Tools bolt to this rotating end piece of a 10 kg painting robot, by the ISO 9409-1-50-4-M6 pattern: 63 mm across, a 31.5 mm pilot hole, four M6 threads and a 6 mm pin hole on a 50 mm circle. Behind that front face, the datum, a reducer's output lies at 24.5 mm, with a 16 mm bore, six M4 threads on a 22 mm circle, and in the bore a turning hub that ends 3.5 mm short of the output's face, with a bolt head, 5.5 mm across, that stands up to 0.5 mm short of it. The housing's nose, 72 mm across, ends at 13 mm and holds a lip seal for a 42 mm shaft. Its rim has a notch, 2.5 mm deep, for an 8 mm gauge pin that sets the axis's zero; there it lies 90 degrees clockwise from the pin hole, seen from the front. Peak torque is 29 N m, paint mist surrounds it, and 300 are required each year.

A seal lip runs on this piece and tools are changed on its threads, so I turn it from C45.

From the back, a 16 mm spigot, 3 mm long, centres it in the reducer, with an 8 mm hole that clears the bolt head. Then come a 42 mm cylinder for the seal and a 72 mm collar that covers the nose with a 1 mm gap. The last 6 mm narrow to the standard's 63. A round notch for the gauge pin, 2.5 mm deep, runs through the collar's rim and meets the nose's at zero.

The pilot hole is 10 mm deep, so the six M4 heads, 4 mm high, stand on its floor and leave room for a tool's spigot. At 5.5 kN each they hold 6 × 5,500 × 0.15 × 0.011 = 54 N m by friction, over the 29 peak.

The M6 threads lie outside the seal's cylinder, where the rim is 12 mm thick. They run right through it into the gap, ahead of the seal, so they open no way into the gear. A tool's screws may enter them by 12 mm at most: 1.5 mm further on they strike the seal, which doesn't turn with them.

The model, in CadQuery:

```python
"""Tool flange. z = 0 lies on the reducer's output, and z points to the tool: the front face is at z = 24.5."""

import math
import cadquery as cq

FLANGE_OFFSET = 125
PILOT_PLAY = 0.03                # off the diameter of what enters a pilot
DRILL_POINT = 140
CLEAR = {3: 3.4, 4: 4.5, 5: 5.5, 6: 6.6, 8: 9, 10: 11, 12: 13.5, 14: 15.5}
ZERO_PIN, NOTCH_DEEP, NOTCH_L = 8, 3, 6   # at an axis's zero, a gauge pin lies in the two notches across its seam


def drill(d, depth):
    """The room of a blind hole that goes down from the origin, with its drill point."""
    r = d / 2
    tip = depth + r / math.tan(math.radians(DRILL_POINT / 2))
    return (
        cq.Workplane("XZ")
        .polyline([(0, -tip), (r, -depth), (r, 0), (0, 0)])
        .close()
        .revolve(360, (0, 0, 0), (0, 1, 0))
    )


J6_NOTCH_R = 36.5
NOSE_R = 36
J6_OUT_X = 100.5
J6_OUT_CIRCLE = 22
J6_SEAL = (42, 62, 7)
FIT = PILOT_PLAY / 2

TOOL_D, TOOL_L, TOOL_PILOT, TOOL_CIRCLE, TOOL_PIN = 63, FLANGE_OFFSET - J6_OUT_X, 31.5, 50, (0, 25)   # ISO 9409-1-50-4-M6
TOOL_COLLAR = TOOL_L - 6          # behind it the flange is as wide as the nose
TOOL_RECESS = 10

pilot_r, seal_r, tool_r, recess_r = 8 - FIT, J6_SEAL[0] / 2, TOOL_D / 2, TOOL_PILOT / 2
profile = [
    (0, -3),
    (pilot_r - 0.5, -3), (pilot_r, -2.5),
    (pilot_r, 0),
    (seal_r - 1, 0), (seal_r, 1),
    (seal_r, TOOL_L - 12),
    (NOSE_R - 0.5, TOOL_L - 12), (NOSE_R, TOOL_L - 11.5),
    (NOSE_R, TOOL_COLLAR - 0.5), (NOSE_R - 0.5, TOOL_COLLAR),
    (tool_r, TOOL_COLLAR),
    (tool_r, TOOL_L - 0.5), (tool_r - 0.5, TOOL_L),
    (recess_r + 0.5, TOOL_L), (recess_r, TOOL_L - 0.5),
    (recess_r, TOOL_L - TOOL_RECESS),
    (0, TOOL_L - TOOL_RECESS),
]
body = cq.Workplane("XZ").polyline(profile).close().revolve(360, (0, 0, 0), (0, 1, 0))

output_screws = (
    cq.Workplane("XY", origin=(0, 0, TOOL_L - TOOL_RECESS))
    .polarArray(J6_OUT_CIRCLE / 2, 0, 360, 6)
    .circle(CLEAR[4] / 2)
    .extrude(-15.5)
)
# M6, right through the flange
tool_screws = (
    cq.Workplane("XY", origin=(0, 0, TOOL_L))
    .polarArray(TOOL_CIRCLE / 2, 45, 360, 4)
    .circle(6 / 2)
    .extrude(-14)
)
# reamed 6 deep, drilled 1 deeper
pin = drill(6, 6 + 1).translate((*TOOL_PIN, TOOL_L))
# room for the draw bolt
draw_bolt = drill(8, 3.5).rotate((0, 0, 0), (1, 0, 0), 180).translate((0, 0, -3))
j6_notch = (
    cq.Workplane("XY", origin=(0, 0, TOOL_COLLAR - NOTCH_L - 0.5))
    .center(J6_NOTCH_R - NOTCH_DEEP + ZERO_PIN / 2, 0)
    .circle(ZERO_PIN / 2)
    .extrude(NOTCH_L + 1)
)

result = (
    body
    .cut(output_screws)
    .cut(tool_screws)
    .cut(pin)
    .cut(draw_bolt)
    .cut(j6_notch)
)
```
